A spool of cover tape in a packing machine must not run on when the tape stops, so this part brakes it with a light, steady drag, estimated at 0.05 N m and still to be tested. It sits on a fixed axle of 10 mm diameter, between the flat face of the axle's 24 mm boss and the spool's turning end cap, an acetal disc of 72 mm with a 20 mm hole in its middle. A spring at the spool's far end pushes the spool along the axle against it with about 18 N, at 2.2 N per mm, and can be adjusted by a nut; it presses on a second, equal end cap through a 24 mm steel washer that is keyed to the axle. The spool turns in short steps at up to 20 rpm in a dry indoor hall, and 60 machines are built a year.

The brake needs even friction at low speed, without grease near the tape. Felt gives that dry, and it is soft enough to bed itself against both faces. I laser cut the ring from sheet, since 60 a year don't justify a punch.

The outside is 24 mm, the same as the boss, so all of it is backed. The hole is 10.2 mm, which centres the ring on the 10 mm axle with 0.1 mm of play all round.

The cap has a 20 mm hole, so it rubs only between 20 and 24 mm, at a mean radius of 11 mm. With 18 N, a friction of 0.2 gives 18 x 0.2 x 0.011 = 0.04 N m. At the spool's far end the fixed washer rubs on the other cap with the same force and at the same radius; steel on acetal, also at about 0.2, adds another 0.04 N m. That makes 0.08 N m at 18 N, too much. For 0.05 N m the spring must press with 0.05 / (2 x 0.2 x 0.011) = 11 N, so the nut is backed off by about 3 mm, and the final value is set there in the test.

The ring is 2 mm thick. If it wears by 0.5 mm, the spring follows and loses only 0.5 x 2.2 = 1.1 N of its 11, a tenth of the drag.

The part in build123d (millimetres):

```python
"""Cover felt."""

from build123d import *

RIGHT, BACK, UP = Vector(1, 0, 0), Vector(0, 1, 0), Vector(0, 0, 1)


def at(point, z=UP, x=None):
    """A place: where a piece's origin lies, and which way its z and x point."""
    x = x if x is not None else BACK if abs(Vector(z).X) > 0.9 else RIGHT
    return Plane(origin=tuple(point), x_dir=x, z_dir=z).location


ORIGIN = (0, 0, 0)
COVER_FELT = 2
COVER_AXLE_D = 10
COVER_BOSS_D = 24


def turned(point, way, outline, mode=Mode.ADD):
    """An outline of (diameter, distance from the point), revolved."""
    closed = [(0, outline[0][1]), *[(d / 2, z) for d, z in outline], (0, outline[-1][1])]
    with BuildSketch(Plane.XZ) as half:
        Polygon(*closed, align=None)
    add(at(point, way) * revolve(half.sketch, Axis.Z, mode=Mode.PRIVATE), mode=mode)


def stepped(point, way, *steps, lead=0, mode=Mode.ADD):
    """A shaft of (diameter, length) steps, with a chamfer of lead at both ends."""
    outline, z = [], 0
    for d, length in steps:
        outline += [(d, z), (d, z + length)]
        z += length
    if lead:
        first, last = steps[0][0], steps[-1][0]
        outline = [(first - 2 * lead, 0), (first, lead), *outline[1:-1], (last, z - lead), (last - 2 * lead, z)]
    turned(point, way, outline, mode)


def rod(point, way, d, length, lead=0):
    stepped(point, way, (d, length), lead=lead)


def bore(points, way, d, depth):
    with Locations(*[at(p, way) for p in (points if isinstance(points, list) else [points])]):
        Cylinder(d / 2, depth, align=(Align.CENTER, Align.CENTER, Align.MIN), mode=Mode.SUBTRACT)


def ring(outside, inside, length):
    rod(ORIGIN, UP, outside, length)
    bore(ORIGIN, UP, inside, length)


# The spindle's brake
with BuildPart() as part:
    ring(COVER_BOSS_D, COVER_AXLE_D + 0.2, COVER_FELT)

result = part.part
```
